- Holds a pressure-sensitive rubber edge across the end of a guided vehicle, 600 wide. One in front and one behind: 200 a year.
- It sits on an upright steel face with M4 threads at 90 and 270 on both sides of the middle, all at one height.
- The rubber edge is 24 high and 600 long. Its foot is 17.2 wide and 2.5 thick, on a neck 16 wide and 1.5 long, and must clip in and out by hand.
- The edge's lead leaves its back 5 to one side of the middle, through a 7 mm sleeve, and ends in an M12 plug that has to pass through the rail. Behind the rail the lead lies in a slot in the steel face, 8 wide and open at the bottom, which the plug can't pass.
- Worst case: the vehicle drives against a post with 590 N.
- Indoors, dry, with shoe and pallet knocks.

The rubber needs the same pair of lips along its whole length, so a constant section is right: a C profile in 6063 aluminium, sawn to 600, drilled and powder coated.

It is 24 high, like the rubber, and 9 deep. Lips 1.5 thick leave a 16 mm mouth for the neck, and the foot catches 0.6 mm behind each. That is enough to hold soft rubber and still lets it be pulled out.

The back is 2 mm thick and lies flat on the steel face, so a 590 N push goes straight through. Button-head M4 screws stand 2.2 mm above the back. The rubber's foot starts 3 mm above it, so the heads stay 0.8 mm clear.

Besides the four 4.5 holes there is one of 16, 5 mm off the middle, which passes the M12 plug. The slot behind it takes only the lead, so the plug goes through the rail before the rail is screwed on.

The part in CadQuery (millimetres):

```python
"""Bumper rail, drawn lying on its back: the steel face is z = 0, z points out from it, and y is up on the vehicle."""

import cadquery as cq

CLEAR = {3: 3.4, 4: 4.5, 5: 5.5, 6: 6.6, 8: 9}  # clearance holes, ISO 273
HALF = 300
BUMPER_H = 24
BUMPER_RAIL = 9
BUMPER_SCREWS = (-270, -90, 90, 270)
BUMPER_LEAD_X = 5
BUMPER_PLUG_HOLE = 16


def both(half):
    """A symmetric outline from its right half."""
    return half + [(-p[0], *p[1:]) for p in reversed(half)]


def bumper_rail_section():
    """A C: across its back, and out from it."""
    edge = BUMPER_H / 2
    return both([(edge, 0), (edge, BUMPER_RAIL), (edge - 4, BUMPER_RAIL), (edge - 4, BUMPER_RAIL - 1.5), (edge - 2, BUMPER_RAIL - 1.5), (edge - 2, 2)])


rail = (
    cq.Workplane("YZ")
    .polyline(bumper_rail_section())
    .close()
    .extrude(HALF, both=True)
)
screw_holes = (
    cq.Workplane("XY")
    .pushPoints([(x, 0) for x in BUMPER_SCREWS])
    .circle(CLEAR[4] / 2)
    .extrude(3)
)
plug_hole = cq.Workplane("XY").center(BUMPER_LEAD_X, 0).circle(BUMPER_PLUG_HOLE / 2).extrude(3)

result = rail.cut(screw_holes).cut(plug_hole)
```
